This is the underside of the outer right arm of a spraying drone, a faired beam round a 22 mm carbon tube. Take x from the aircraft's centreline (negative to the right), and y aft from the tube's axis. The skin runs from a boom fitting at x = -436, whose symmetric section reaches from y = -62 to 70 and is 31.7 mm thick, to a lamp cap at x = -996, from y = -35 to 50 and 30.7 mm thick. It meets an upper skin along both edges.

A 35.9 mm motor post comes through at x = -952, y = 0. Two 9 mm bosses for a skid stand at x = -811.5 and -824.5, y = -21, and an M3 screw enters the cap at x = -983, y = -19. The tube takes the rotor's load; the arm's skins see about 35 N of air load at 2 g, plus sun and chemicals. Forty a year.

With the tube carrying the rotor, the skin only has to hold its shape and keep weather out. It's a shallow open trough, about 16 mm deep and 555 mm long, which suits forming from sheet. ASA stands sunlight. A hollow tool shapes the outer face, so that side comes out true and any variation in thickness falls inside, where the glue takes it up.

The formed wall is 0.8 mm. The skin tapers evenly between the two end sections and is bonded to the post, to the lamp cap and to the upper skin along its edges.

At the boom it's free to grow in the sun. Held there and warmed by 40 K, ASA would grow 516 x 0.000095 x 40 = 2.0 mm by the time it reached the post, where the hole leaves 0.15 mm all round; the carbon tube hardly moves, so the skin would jam and ripple. So the post is its only bond to the tube, and the skin ends 5 mm short of the boom fitting and slides dry on the fitting's 12 mm spigot, which it laps by 7 mm.

The gap is filled with a silicone sealant that takes 50% movement. Growth over the 511 mm from the post closes it by 511 x 0.000095 x 40 = 1.9 mm, or 39%. Polythene tape on the spigot, and soft foam at the nose and tail where the spigot stops short, back the sealant, so that it's held by the gap's two edges alone and can move.

The upper skin's designer is asked to end that skin 5 mm short too and to leave it dry on the spigot, as the two skins are bonded together and move as one, and the designer of the skid's rib to bond it to the tube and not to the skins.

Holes are drilled after forming: 36.25 mm for the post, 10.5 mm for each skid boss and 3.8 mm for the cap's screw. Each is a little larger than what passes through, so the skin drops into place over parts already fixed to the tube. The skid bosses have 0.75 mm all round, as the skin slides up to 140.5 x 0.000095 x 40 = 0.53 mm past them. These gaps stay open: they face down, under the skid's foot, and let water out.

CAD program (CadQuery, mm):

```python
"""Right arm lower skin."""

import math
import cadquery as cq

SKIN = 0.8
RIM = 0.09
BOOM_X = 386
ARM_TIP = 996
CUFF = 50
ARM_GAP = 5  # between the boom fitting and the skin, which grows in the sun; filled with silicone
ARM_FOIL = (-62, 70, 31, 0)
OUTER_ARM = [(BOOM_X + CUFF, *ARM_FOIL), (ARM_TIP, -35, 50, 30, 0)]
CAP_SCREW_X = 983
CAP_SCREW_Y = -19
SKID_X = 818
SKID_Y = -21
SKID_PITCH = 13
ARM_ROTOR = (952, 0, 241.5)
SPIGOT_D = 36


def spline(points):
    return cq.Edge.makeSpline([cq.Vector(*p) for p in points], parameters=list(range(len(points))))


def naca(u):
    return 10 * (0.2969 * math.sqrt(u) - 0.126 * u - 0.3516 * u ** 2 + 0.2843 * u ** 3 - 0.1036 * u ** 4)


def foil_point(row, share, s, inset=0):
    """A point of the upper (share > 0) or lower surface; s runs from 0 at the nose to 1 at the blunt tail."""
    x, nose, tail, thick, z = row
    u = s * s
    high = abs(share) * thick * naca(u) + SKIN * u - inset * (naca(u) if u < 0.3 else 1)
    return x, nose + (tail - nose) * (0.015 * s + 0.985 * u) + inset * max(1 - u / 0.3, 0) ** 2, z + math.copysign(1, share) * (RIM + high)


def skin(rows, share):
    """The upper (share > 0) or lower skin of a wing."""
    wires = []
    for row in rows:
        outer, inner = ([foil_point(row, share, k / 10, inset) for k in range(11)] for inset in (0, SKIN))
        x, tail, z = inner[-1]
        inner[-1] = (x, tail - 1.5, z)
        ends = [(outer[-1], (x, tail, z)), ((x, tail, z), inner[-1]), (inner[0], outer[0])]
        tail_edge, rim_edge, nose_edge = (cq.Edge.makeLine(cq.Vector(*a), cq.Vector(*b)) for a, b in ends)
        wires.append(cq.Wire.assembleEdges([spline(outer), tail_edge, rim_edge, spline(inner[::-1]), nose_edge]))
    return cq.Workplane(obj=cq.Solid.makeLoft(wires))


POST_HOLE_D, SKID_BOSS_D = SPIGOT_D + 0.25, 9
ARM_LOW_HOLES = [(*ARM_ROTOR[:2], POST_HOLE_D), (CAP_SCREW_X, CAP_SCREW_Y, 3.8), *((SKID_X + x, SKID_Y, SKID_BOSS_D + 1.5) for x in (-SKID_PITCH / 2, SKID_PITCH / 2))]  # the skin slides past the skid's bosses


def drilled_skin(rows, share, holes=()):
    piece = skin(rows, share)
    for x, y, d in holes:
        piece = piece.cut(cq.Workplane("XY", origin=(x, y, 0)).circle(d / 2).extrude(40, both=True))
    return piece


def make_left_arm_lower_skin():
    """The post is its only bond to the tube; its inner end slides on the boom fitting's spigot."""
    root, tip = OUTER_ARM
    start = tuple(a + (b - a) * ARM_GAP / (tip[0] - root[0]) for a, b in zip(root, tip))
    return drilled_skin([start, tip], -0.5, ARM_LOW_HOLES)


left = make_left_arm_lower_skin()

result = left.mirror("YZ")
```
